Rain and grit must be kept off the spring plug and stem guide on top of a transformer's relief valve, outdoors in full sun at −25 to +40 °C and over oil that may reach 100 °C. From the top of the valve's 48 mm collar rise a spigot 33 mm across and 16 mm high, a 28 mm tube up to 56 mm and the plug's 27.5 mm head up to 61 mm; the gas leaves below the collar's top. At 9 mm height the spigot's front has a radial M6 thread for a screw 8 mm long with a washer 12 mm across and 1.6 mm thick, and the screw's tip must not enter the 20.5 mm bore behind it; 1,500 a year.

A deep cup that drops over the valve and is held by one screw is enough, since no gas has to pass through it. I mould it in black PA6; the pigment shields the plastic from the sun.

It is 72 mm high, which leaves 8.5 mm over the plug at the middle. The sides lean by about 1.2° so that it leaves the mould, and the wall stays near 2.45 mm all the way up. The same lean centres it: there is 0.55 mm of play on the radius at the collar but only 0.2 mm at the spigot's top. The crown rises 3 mm, so water runs off.

A side core forms the 6.6 mm screw hole and a flat for the washer, 18.5 mm from the axis. That distance matters. The screw's tip ends at 18.5 + 1.6 − 8 = 12.1 mm, 1.85 mm short of the bore. Under the washer 1.6 mm of wall remains.

CAD program (CadQuery, mm):

```python
"""Valve hood."""

from math import asin, cos, radians, sin, tan
import cadquery as cq

DRAFT = 1
DEEP_DRAFT = 1.2
VALVE_SPIGOT_D = 33
HOOD_D, HOOD_TOP_D, HOOD_H, HOOD_SCREW_M, HOOD_SCREW_Z, HOOD_SPOT = 39, 36, 72, 6, 9, 18.5
HOOD_RISE = 3
HOOD_CROWN_T = 2.5
HOOD_PLAY = 0.55
CLEAR = {4: 4.5, 5: 5.5, 6: 6.6, 8: 9, 10: 11, 12: 13}


def lean(height, angle=DRAFT):
    """What a drafted face gains over this height."""
    return height * tan(radians(angle))


def screw_seat(m, spot, bore, z):
    """A clearance hole through a cap's front wall, and the flat for the screw's head."""
    hole, flat, depth = CLEAR[m] / 2, m + 0.75, spot - bore + 1
    return (
        cq.Workplane("XY", origin=(0, 0, z))
        .polyline([
            (0, depth - spot),
            (hole - lean(depth), depth - spot),
            (hole, -spot),
            (flat, -spot),
            (flat + lean(6), -spot - 6),
            (0, -spot - 6),
        ])
        .close()
        .revolve(360, (0, 0, 0), (0, 1, 0))
    )


def hood_screw_seat():
    return screw_seat(HOOD_SCREW_M, HOOD_SPOT, VALVE_SPIGOT_D / 2, HOOD_SCREW_Z)


def crowned(mouth_r, top_r, height, rise, edge_r):
    """A drafted cap, or the room in it, under a crown that rises so far to its middle."""
    crown_r = (top_r**2 + rise**2) / (2 * rise)
    half = asin(top_r / crown_r) / 2
    return (
        cq.Workplane("XZ")
        .lineTo(mouth_r, 0)
        .lineTo(top_r, height - rise)
        .threePointArc((crown_r * sin(half), height - crown_r + crown_r * cos(half)), (0, height))
        .close()
        .revolve(360, (0, 0, 0), (0, 1, 0))
        # the shoulder is the smallest circle
        .edges(cq.selectors.RadiusNthSelector(0))
        .fillet(edge_r)
    )


mouth, crown = VALVE_SPIGOT_D / 2 + HOOD_PLAY, HOOD_H - HOOD_CROWN_T
result = (
    crowned(HOOD_D / 2, HOOD_TOP_D / 2, HOOD_H, HOOD_RISE, 5)
    .cut(crowned(mouth, mouth - lean(crown, DEEP_DRAFT), crown, HOOD_RISE - 0.5, 2))
    .cut(hood_screw_seat())
)
```
